Design the piece that closes the underside of a mini servo and keeps motor and circuit board in place. Heights are from the servo's underside, x from mid-case toward the lead.

- Middle case: rim at 2.2, 36 × 15 outside, 33 × 12.6 inside. Its inner edge has rebates 0.6 wide and 0.55 deep: 27.1 long on both sides, 6.1 at the motor end.
- Screws: four, 1.4 mm, on 32.4 × 11.4, with heads 2.7 across and 1.15 high. They may not stand out below.
- Motor, x −8.1: 15.5 round with flats 12 apart toward the case's sides, but 15.1 and 11.6 over the last 3 at the rear, rear face at 1.8, rear bearing 4 across reaching down to 1.1. Its end play must be taken up.
- Board: underside at 2.2, from x 0 to 14.3, 12.2 wide. Wires are soldered from below, in holes that reach 4.5 from its middle line.
- Lead relief: its flange, 6.6 wide, reaches down to 1.5 at x 15.6 to 16.5.
- Dry use; 200,000 a year.

A shallow tray does all of this, moulded in PBT-GF30 with a 1.2 mm floor. The corners are notched 1.2 mm deep, so the 1.15 mm heads stay just inside the outline and bear on 1 mm of plastic.

The motor's length varies more than a hard stop could follow. A ring behind it ends 0.25 mm short and carries three pips 0.3 mm high, which the motor crushes by 0.05 mm as the screws pull up. Inside the ring the floor is sunk to 0.85 mm, leaving 0.25 mm under the rear bearing.

Four short ribs rise to the rim's level and carry the board near its long edges, leaving room between them for soldered ends.

Tongues 0.55 mm thick and 0.5 mm high drop into the rebates with 0.05 mm of play. The lead's end has none, which keeps it free for the relief.

CAD program (build123d, mm):

```python
"""Bottom cover."""

from build123d import *

LENGTH = 36
WIDTH = 15
COVER_H, SEAM_H = 2.2, 17  # the two seams
CORNER_R, EDGE_R, SEAM_BREAK = 0.6, 0.3, 0.15
DRAFT = 0.6
WALL, SIDE_WALL, END_WALL, FLOOR, INNER_R = 1, 1.2, 1.5, 1.2, 0.3
PLAY = 0.05
SCREW_HEAD_D = 2.7
SCREW_PITCH = (32.4, 11.4)
NOTCH, NOTCH_H = 3.3, 1.2  # for the heads, in the corners of the bottom cover
SCREW_HOLE = 1.7
OUTPUT_X = 6.6
MIDDLE_X = OUTPUT_X - 8.1  # from the servo's output by its middle gear pin to the motor: 8.1 and 6.6
MOTOR_X = MIDDLE_X - 6.6
RIB_T = 0.8
DECK_H = SEAM_H - WALL  # where the motor's front bears on the middle case
TONGUE_T, TONGUE_H, TONGUE_L, END_TONGUE_L = 0.55, 0.5, 27, 6
GUIDE_PITCH = 6.4  # of the ribs under the board, along the case
POCKET_PLAY, GRIP = 0.15, 0.05  # a side, round the motor's rear bearing; and what the pips are crushed by
MOTOR_D = 15.5
MOTOR_FLATS = 12
MOTOR_L = 14.2
MOTOR_BOSS_D = 4
MOTOR_BOSS_H = 0.7
MOTOR_END_PLAY, PIP_D = 0.25, 0.3  # behind the motor, taken up by three pips that the cover crushes
MOTOR_SEAT_H = DECK_H - MOTOR_L - MOTOR_END_PLAY
POT_W = 9.6
LOW = (Align.CENTER, Align.CENTER, Align.MIN)


def rising(z, x=0):
    """The level plane at height z, facing up."""
    return Plane((x, 0, z), x_dir=(1, 0, 0), z_dir=(0, 0, 1))


def hanging(z, x=0):
    """The level plane at height z, facing down."""
    return Plane((x, 0, z), x_dir=(1, 0, 0), z_dir=(0, 0, -1))


def bottom_cover_skin():
    with BuildPart() as skin:
        with BuildSketch(hanging(COVER_H)):
            RectangleRounded(LENGTH, WIDTH, CORNER_R)
        extrude(amount=COVER_H, taper=DRAFT)
        fillet(skin.edges().group_by(Axis.Z)[0], EDGE_R)
        chamfer(skin.edges().group_by(Axis.Z)[-1], SEAM_BREAK)
        with BuildSketch():
            with GridLocations(LENGTH, WIDTH, 2, 2):
                RectangleRounded(2 * NOTCH, 2 * NOTCH, SCREW_HEAD_D / 2)
        extrude(amount=NOTCH_H, mode=Mode.SUBTRACT)
    return skin.part


def motor_outline(inset=0.0):
    with BuildSketch() as outline:
        Circle(MOTOR_D / 2 - inset)
        Rectangle(MOTOR_D, MOTOR_FLATS - 2 * inset, mode=Mode.INTERSECT)
    return outline.sketch


inner_l, inner_w = LENGTH - 2 * END_WALL, WIDTH - 2 * SIDE_WALL
with BuildPart() as cover:
    add(bottom_cover_skin())
    with BuildSketch(rising(FLOOR)):
        Rectangle(inner_l, inner_w)
        with GridLocations(LENGTH, WIDTH, 2, 2):
            RectangleRounded(2 * (NOTCH + RIB_T), 2 * (NOTCH + RIB_T), SCREW_HEAD_D / 2 + RIB_T, mode=Mode.SUBTRACT)
        with Locations((OUTPUT_X, 0)), GridLocations(GUIDE_PITCH, inner_w, 2, 2):
            Rectangle(RIB_T, inner_w - POT_W, mode=Mode.SUBTRACT)  # ribs under the board
    extrude(amount=COVER_H - FLOOR, mode=Mode.SUBTRACT)
    fillet([e for e in cover.edges() if abs(e.center().Z - FLOOR) < 0.01 and abs(e.center().X) < inner_l / 2 + 0.01 and e.geom_type == GeomType.LINE and e.length > 4], INNER_R)
    ring = MOTOR_BOSS_D / 2 + POCKET_PLAY
    with Locations((MOTOR_X, 0, MOTOR_SEAT_H - MOTOR_BOSS_H)):  # the ring that backs the motor
        Cylinder(ring + RIB_T, MOTOR_BOSS_H, align=LOW)
        Cylinder(ring, MOTOR_BOSS_H, align=LOW, mode=Mode.SUBTRACT)
    extrude(rising(MOTOR_SEAT_H, MOTOR_X) * motor_outline(), WALL, mode=Mode.SUBTRACT)  # its room in the corner pads
    with Locations((MOTOR_X, 0, MOTOR_SEAT_H)), PolarLocations(ring + RIB_T / 2, 3):  # pips
        Cone(PIP_D, PIP_D / 2, MOTOR_END_PLAY + GRIP, align=LOW)
    with BuildSketch(rising(COVER_H)):  # tongues
        with GridLocations(0, inner_w + TONGUE_T, 1, 2):
            Rectangle(TONGUE_L, TONGUE_T)
        with Locations((-(inner_l + TONGUE_T) / 2, 0)):
            Rectangle(TONGUE_T, END_TONGUE_L)
    extrude(amount=TONGUE_H)
    with GridLocations(*SCREW_PITCH, 2, 2):
        Cylinder(SCREW_HOLE / 2 - PLAY, COVER_H, align=LOW, mode=Mode.SUBTRACT)

result = cover.part
```
